- Hinges one release paddle under the front corner of a standing desk converter's top.
- Datum: the hinge axis, 11 mm below the MDF board's underside, and the paddle's middle.
- Board: two M6 insert nuts in its underside, straight above the axis, 13 mm either side of the paddle's middle.
- Paddle: two cheeks with inner faces 61 mm apart at the axis, hinged on two separate 5 mm pins with clips at their inner ends. It swings by 16.5 degrees.
- The paddle's blade lies 21 mm below the axis at rest.
- A return spring, 12 mm across, stands between blade and board, 28 mm outward of the axis.
- Load: up to 300 N across the axis, level with the board, mostly at one cheek, when the lock is released under load.
- Dry office; 10,000 a year.

Two short ears on a flat strip are enough to hold the paddle. I make them in one piece from 3 mm S235, in a progressive die. The hinge holes are drilled in line after forming, because holes pierced in the flat would wander with the bends.

The bracket is 59.6 mm long, which leaves 0.7 mm beside each cheek. At 20 mm wide it reaches only 10 mm outward and stays clear of the return spring. The ears end 6.5 mm below the axis, well above the blade.

The load acts in the plane of the ears, where they are stiffest. If one ear takes all 300 N, about 9.5 mm below the strip's mid-thickness, it bends at 2.9 N m / 200 mm³ = 14 MPa.

The 5.2 mm holes let the pins turn. Two 6.6 mm holes, 26 mm apart, take M6 screws into the board.

The model, in CadQuery:

```python
"""Paddle bracket. z = 0 is the board's underside, 11 mm above the hinge axis."""

import cadquery as cq

THICK = 3
M6_CLEAR = 6.6
PIN_HOLE = 5.2
HINGE_DROP = 11
EAR_R = 6.5
EAR_W = 20
SIDE_GAP = 0.5
CHEEK_X = 32
CHEEK_T = 3.4
PADDLE_BRACKET_L, PADDLE_SCREW_DX = 2 * (CHEEK_X - CHEEK_T / 2 - SIDE_GAP), 13
DOWN = (True, True, False)


def eared_strip(length):
    """A strip under the top with an ear bent down at each end."""
    drop = HINGE_DROP + EAR_R
    outside = (
        cq.Workplane("XY", origin=(0, 0, -drop))
        .box(length, EAR_W, drop, centered=DOWN)
        .edges("|Y and >Z")
        .fillet(2 * THICK)
    )
    inside = (
        cq.Workplane("XY", origin=(0, 0, -drop))
        .box(length - 2 * THICK, EAR_W, drop - THICK, centered=DOWN)
        .edges("|Y and >Z")
        .fillet(THICK)
    )
    # ears round the hinge pin
    strip = outside.cut(inside).edges("|X and <Z").fillet(EAR_R)
    pin = (
        cq.Workplane("YZ")
        .center(0, -HINGE_DROP)
        .circle(PIN_HOLE / 2)
        .extrude(length, both=True)
    )
    return strip.cut(pin)


bracket = (
    eared_strip(PADDLE_BRACKET_L)
    .faces(">Z")
    .workplane(origin=(0, 0, 0))
    .rarray(2 * PADDLE_SCREW_DX, 1, 2, 1)
    .hole(M6_CLEAR)
)

result = bracket
```
